- Closes the battery opening at the tail of a toy drone's belly, and keeps the cell from sliding out.
- Origin: middle of the hinge axis; x across, y rearward, z up; mm.
- Opening: 26 wide, front edge at y -2. At mid-width the belly's skin curves from z -2 under the hinge to y 11 at z 23, and the door continues it.
- Hinge slots in the belly: 2.65 wide, at x ±13.5 to ±16.3, closed from above after the door is laid in.
- Cell: 25 wide, rear end at y 1.5, from z 2.4 to 10.9. Its leads turn up behind it.
- Fixed catch bar: y 0 to 2, underside at z 23.4, rear lower edge chamfered.
- Fixed stops: faces at y -0.5, x ±9.2, z about 12 to 14.
- Opened by one finger, without tools, through about 105 degrees.
- 100,000 a year.

The door is a piece of skin with its own hinge and latch, so one ABS moulding does the whole job. I draw it fore and aft, along the latch, and then tongue, barb and pins need no slide.

Solid 2.4 mm pins turn in the 2.65 mm slots. The catch bar is straight above the hinge, so the barb travels level as it passes under. The tongue is 13 mm wide and about 1 mm thick, and the barb bites 0.8 mm. Over some 11 mm of free length that bends it to 1.5 x 1 x 0.8 / 11² = 1% strain, which ABS takes repeatedly.

The barb's ramp is 32 degrees and its back 55, so a pull on the outside ledge releases it.

Two ribs end 0.3 mm behind the cell and leave the middle free for its leads. Two short noses land on the stops, so the latch doesn't set the closed position.

The model, in build123d:

```python
"""Battery door. Axes point as in the brief, but the origin is the middle of the drone, level with the seam between its shells: the hinge axis lies at y 25, z -23.4."""

import functools
import math
from build123d import *

SPAN = 160  # between neighbouring rotor shafts
ROTOR_S = SPAN / math.sqrt(2)
ARM_ANGLES = (-45, -135, 135, 45)  # front left, front right, rear right, rear left
WALL = 0.9
RIB = 1
DRAFT = 0.6
PLAY = 0.25  # round moulded pieces that move
WAIST = 36  # centre to the rim between two arms
WAIST_S = WAIST / math.sqrt(2)
POD_R = 18
RIM = [(WAIST_S, WAIST_S), (37, 17.5), (51, 13), (68, 10.5), (82, 9.7), (91, 10.5), (98, 13.2), (105, 16.3), (ROTOR_S, POD_R)]  # s, half width
CROWN = [(0, 25.5, 2.6), (30, 22.7, 2.3), (55, 17.5, 2.2), (80, 12.3, 2.2), (96, 11, 2.3), (ROTOR_S, 12, 2.4)]  # radius, height, fullness
KEEL = [(0, 28.8, 4), (30, 26.6, 3.6), (47, 21, 3.2), (60, 16, 2.8), (74, 11.5, 2.6), (86, 9, 2.6), (93, 9.5, 2.6), (101, 12.8, 2.7), (ROTOR_S, 14, 2.8)]  # radius, depth, fullness
FAN_S = 58  # up to here the sections swing from the waist round to square with the arm
RIM_DRAFT = 2
STATIONS = [WAIST_S + (ROTOR_S - WAIST_S) * k / 36 for k in range(36)] + [ROTOR_S]
LAP_H = 0.8
TOWER_DRAFT = 3
BATTERY = (25, 43, 8.5)
BATTERY_Y = 5
BAY_HALF = 13
BAY_REAR = 27
HINGE_Y, HINGE_Z, HINGE_PEG_D, HINGE_PEG_X = 25, -23.4, 2.4, 16
DOOR_HALF = BAY_HALF - PLAY
DOOR_FRONT = 24.5
DOOR_RIB_X, DOOR_STOP_Z = 9.2, -9.5
CATCH_Y = HINGE_Y
LATCH_W, LATCH_BITE, LATCH_BACK, LATCH_RAMP = 13, 0.8, 55, 32  # the last two are the slopes of the barb's faces


def slope(angle):
    return math.tan(math.radians(angle))


def rib(length, width, root, tip, corner=0.0, taper=DRAFT, mode=Mode.ADD):
    """A rib, pad or pocket along z: length by width at its tip, wider by the draft toward its root."""
    with BuildPart() as body:
        with BuildSketch():
            if corner >= width / 2:
                SlotOverall(length, width)
            elif corner:
                RectangleRounded(length, width, corner)
            else:
                Rectangle(length, width)
        extrude(amount=-abs(tip - root))
        if taper:
            draft(body.faces().sort_by(Axis.Z)[1:-1], Plane.XY, taper)
    add(Plane((0, 0, tip), (1, 0, 0), (0, 0, tip - root)).location * body.part, mode=mode)


def fair(rows, column, x, first=0.0):
    """A draughtsman's spline through one column of a table: it starts at the slope first and ends level."""
    xs, ys = [row[0] for row in rows], [row[column] for row in rows]
    steps = [b - a for a, b in zip(xs, xs[1:])]
    rates = [(b - a) / step for a, b, step in zip(ys, ys[1:], steps)]
    slopes = [first] + [0.0] * len(steps)
    for _ in range(12):
        for i in range(1, len(steps)):
            slopes[i] = (steps[i] * (3 * rates[i - 1] - slopes[i - 1]) + steps[i - 1] * (3 * rates[i] - slopes[i + 1])) / (2 * (steps[i - 1] + steps[i]))
    x = min(x, xs[-1])
    i = max(0, sum(x > v for v in xs) - 1)
    u = (x - xs[i]) / steps[i]
    return (1 - u) ** 2 * ((1 + 2 * u) * ys[i] + u * steps[i] * slopes[i]) + u * u * ((3 - 2 * u) * ys[i + 1] + (u - 1) * steps[i] * slopes[i + 1])


def skin_point(side, s, turn):
    """A point of the upper (1) or lower (-1) skin, on the section from an arm's ridge (turn 0) to the rim at s (turn 1)."""
    rows = CROWN if side > 0 else KEEL
    half = fair(RIM, 1, s, -1)
    swing = min((s - WAIST_S) / (FAN_S - WAIST_S), 1)
    ridge = s * (1 - (1 - swing) ** 2 * (1 + 1.8 * swing))
    full = fair(rows, 2, ridge)
    out, up = math.sin(turn * math.pi / 2), math.cos(turn * math.pi / 2)
    size = (abs(out) ** full + abs(up) ** full) ** (1 / full)
    out, up = out / size, up / size
    out *= 1 - slope(RIM_DRAFT) * up * fair(rows, 1, s) / math.hypot(s - ridge, half)
    x, y = ridge + out * (s - ridge), out * half
    return Vector(x, y, side * up * fair(rows, 1, math.hypot(x, y)))


def wall_point(side, s, turn, inset):
    """The same point, inset into the wall; it stays in the planes where neighbouring patches meet."""
    point = skin_point(side, s, turn)
    x, y, z = (skin_point(side, s + 1e-3, turn) - point).cross(skin_point(side, s, turn + 1e-3) - point).normalized() * side
    if s == WAIST_S:
        x = y = (x + y) / 2 * (turn > 0)
    return point - Vector(x * (s < ROTOR_S), y * (turn > 0), z * (turn < 1)) * inset


@functools.cache
def hull(side, inset=0.0, past=0.0):
    """One half of the body as a solid: a flank lofted from the waist to the rotor, turned round the pod, and patterned. past carries the rim on beyond the seam."""
    sections = []
    for s in STATIONS:
        points = [wall_point(side, s, k / 12, inset) for k in range(13)]
        skirt = [Edge.make_line(points[-1], points[-1] - Vector(0, 0, side * past))] if past else []
        sections.append(Wire([Edge.make_spline(points, parameters=list(range(13))), *skirt]))
    flank = Shell.make_loft(sections).faces()
    pod = [Face.revolve(edge, -90, Axis((ROTOR_S, 0, 0), (0, 0, 1))).transform_geometry(Matrix()) for face in flank for edge in face.edges() if abs((edge @ 0.5).X - ROTOR_S) < 1e-4]
    faces = [face.rotate(Axis.Z, angle) for angle in ARM_ANGLES for half in (*flank, *pod) for face in (half, half.mirror(Plane.XZ))]
    rim = [edge for face in faces for edge in face.edges() if all(abs((edge @ u).Z + side * past) < 1e-5 for u in (0, 0.5, 1))]
    return Solid(Shell([*faces, Face(Wire(rim))]))


LATCH_TOP = -PLAY
LATCH_CREST_Y = CATCH_Y - LATCH_BITE / slope(LATCH_BACK) - 0.3  # a pull of about 8 N on the ledge opens the door
LATCH_NOSE_Z = LATCH_TOP - 0.7  # the ramp runs down to here, well under the catch
LATCH_TIP_Y = LATCH_CREST_Y - 0.3 - (LATCH_BITE - LATCH_NOSE_Z) / slope(LATCH_RAMP)


def door_blank(front=DOOR_FRONT):
    """The door's width and top, drafted toward the tail."""
    with BuildPart() as part:
        with Locations(Plane.XZ.location * Pos(0, LATCH_TOP - 15)):
            rib(2 * DOOR_HALF - 0.3, 30 - 0.3, -front, -DOOR_FRONT - 15)
    return part.part


with BuildPart() as inner:  # hinge lugs and stops
    with Locations(Plane.XZ.location):
        with Locations((DOOR_HALF, HINGE_Z)):
            rib(4.4, HINGE_PEG_D + 1, -WAIST - 2, -HINGE_Y)
        with Locations((DOOR_RIB_X, DOOR_STOP_Z - 8.5)):
            rib(RIB + 0.2, 17, -WAIST - 2, -BATTERY_Y - BATTERY[1] / 2 - 0.3)  # keeps the cell in
        with Locations((DOOR_RIB_X, DOOR_STOP_Z - 1.3)):
            rib(RIB + 0.1, 2.2, -BAY_REAR - 1, -DOOR_FRONT)  # lands on the fixed stop when the door is shut
    mirror(about=Plane.YZ)
    add(hull(-1, WALL / 2, 15), mode=Mode.INTERSECT)
with BuildPart() as forward:  # the latch's tongue and the hinge's knuckles reach in past the skin
    with Locations(*[Location((side * DOOR_HALF, HINGE_Y, HINGE_Z), (0, 90, 0)) for side in (1, -1)]):
        Cylinder(HINGE_PEG_D / 2 + 0.4, 4.3)
    with Locations(Plane.XZ.location * Pos(0, LATCH_TOP)):
        rib(LATCH_W, 2 * RIB + 0.1, -WAIST, -LATCH_TIP_Y)
    add(hull(-1, WALL / 2, 15), mode=Mode.INTERSECT)
    add(door_blank(LATCH_TIP_Y - 1), mode=Mode.INTERSECT)
with BuildPart() as door:
    add(hull(-1))
    with Locations(Plane.XZ.location * Pos(0, -5)):
        rib(10, 1.4, -WAIST + 1, -WAIST - 1.2, 0.7, TOWER_DRAFT)  # finger ledge
    add(hull(-1, WALL, 2 * LAP_H), mode=Mode.SUBTRACT)
    add(inner.part)
    add(door_blank(), mode=Mode.INTERSECT)
    add(forward.part)
    with BuildSketch(Plane.YZ):  # the tongue's tip is cut back to the ramp
        Polygon((LATCH_TIP_Y - 0.1, LATCH_NOSE_Z - 0.1 * slope(LATCH_RAMP)), (LATCH_CREST_Y - 0.3, LATCH_BITE), (LATCH_TIP_Y - 0.1, LATCH_BITE), align=None)
    extrude(amount=LATCH_W, both=True, mode=Mode.SUBTRACT)
    with BuildSketch(Plane.YZ):  # barb
        Polygon((CATCH_Y - LATCH_NOSE_Z / slope(LATCH_BACK), LATCH_NOSE_Z), (LATCH_CREST_Y + 0.3, LATCH_BITE), (LATCH_CREST_Y - 0.3, LATCH_BITE), (LATCH_TIP_Y, LATCH_NOSE_Z), align=None)
    extrude(amount=LATCH_W / 2 - 0.2, both=True)
    with Locations(*[Location((side * (DOOR_HALF + HINGE_PEG_X - 0.5) / 2, HINGE_Y, HINGE_Z), (0, 90, 0)) for side in (1, -1)]):
        Cylinder(HINGE_PEG_D / 2, HINGE_PEG_X - DOOR_HALF + 0.5)

result = door.part
```
